The camera of a small aircraft tilts between two round housings, one with a motor in it and one with a pivot bearing. Both are open on their outer side. Design the lid that keeps dust and fingers out; one shape has to fit both sides. 120,000 a year.

From the tilt axis, the housing's outline is a circle of 9.8 mm radius that runs out backward into a tapered tail. The tail ends 13.6 mm behind the axis and is 6.2 mm high there, measured between sharp corners, which are rounded to 2 mm. The rim is 1 mm wide and flat. The motor is 15 mm across and ends 0.4 mm below the rim. Thin leads leave through a notch in the rim at the tail, 2.2 mm high. The lid carries no load beyond a fingertip. It adds to the mass that the roll motor must swing, so keep it light.

Nothing loads this lid, so weight and fit decide it. It is a 1 mm plate with the housing's own outline, moulded in PC-ABS and glued to the rim. The outer edge is bevelled by 0.4 mm, which takes off the sharp corner. Where the lid meets the rim its edge is square, so a mismatch with the housing shows there as a small step.

A flat lid would slide about while the glue sets. A lip 0.8 mm deep therefore drops inside the rim with 0.05 mm of play, and its end is tapered to find the way in. The lip is about 0.75 mm thick. Its inner radius is 8 mm, which leaves 0.5 mm around the 15 mm motor although it reaches down beside it.

The lip stops 9.6 mm behind the axis, so the notch for the leads stays open. The outline is the same above and below the axis, and the lid therefore fits either side.

The part in FreeCAD (millimetres):

```python
"""Yoke cover: the lid of either housing. The tilt axis is z, which points outward; the tail points to +x and the housing's rim lies at z = 0."""

import math
import FreeCAD as App
import Part
from FreeCAD import Vector

HOUSING_D = 19.6
YOKE_HIGH = 11


def slope(angle):
    return math.tan(math.radians(angle))


def outline(corners, z, inset=0.0):
    """A closed wire at height z through anticlockwise corners, each with its radius, moved inward by inset."""
    points, ends = [Vector(x, y, z) for x, y, r in corners], []
    for k, (p, c) in enumerate(zip(points, corners)):
        a = (p - points[k - 1]).normalize()
        b = (points[(k + 1) % len(points)] - p).normalize()
        turn = math.atan2(a.cross(b).z, a.dot(b))
        p = p + Vector(-a.y - b.y, a.x + b.x, 0) * (inset / (1 + a.dot(b)))
        r = max(c[2] - inset, 0.2)
        reach = r * math.tan(turn / 2)
        middle = p + (b - a).normalize() * (r / math.cos(turn / 2) - r)
        ends.append((p - a * reach, middle, p + b * reach))
    edges = []
    for (start, middle, end), after in zip(ends, ends[1:] + ends[:1]):
        edges.append(Part.Arc(start, middle, end).toShape())
        if (after[0] - end).Length > 1e-6:
            edges.append(Part.LineSegment(end, after[0]).toShape())
    return Part.Wire(edges)


def stack(corners, *levels):
    """A solid with straight sides through levels (height, inset)."""
    return Part.makeLoft([outline(corners, z, inset) for z, inset in levels], True, True)


def drafted(corners, a, b, inset, angle):
    """Narrows from a toward b."""
    return stack(corners, (a, inset), (b, inset + abs(b - a) * slope(angle)))


def housing_outline():
    """The round housing with its tapered tail: x, y and radius of each corner."""
    r, half = HOUSING_D / 2, YOKE_HIGH / 2
    corner = [(-r, r, r), (r * slope(20), r, r), (13.6, half - 2.4, 2)]
    return [(x, -y, q) for x, y, q in corner] + corner[::-1]


def pilot_lip(corners, wall):
    """Stands under a cover, and locates it inside a rim of this wall."""
    lip = stack(corners, (0.1, wall + 0.05), (-0.5, wall + 0.07), (-0.8, wall + 0.25))
    return lip.cut(drafted(corners, -1, 0, wall + 0.8, 3))


cover = stack(housing_outline(), (0, 0), (0.6, 0), (1, 0.4))
lip = pilot_lip(housing_outline(), 1)
lip = lip.cut(Part.makeBox(10.4, 18, 1, Vector(9.6, -9, -1)))  # open where the leads leave
cover = cover.fuse(lip).removeSplitter()

result = cover
Part.show(result)
```
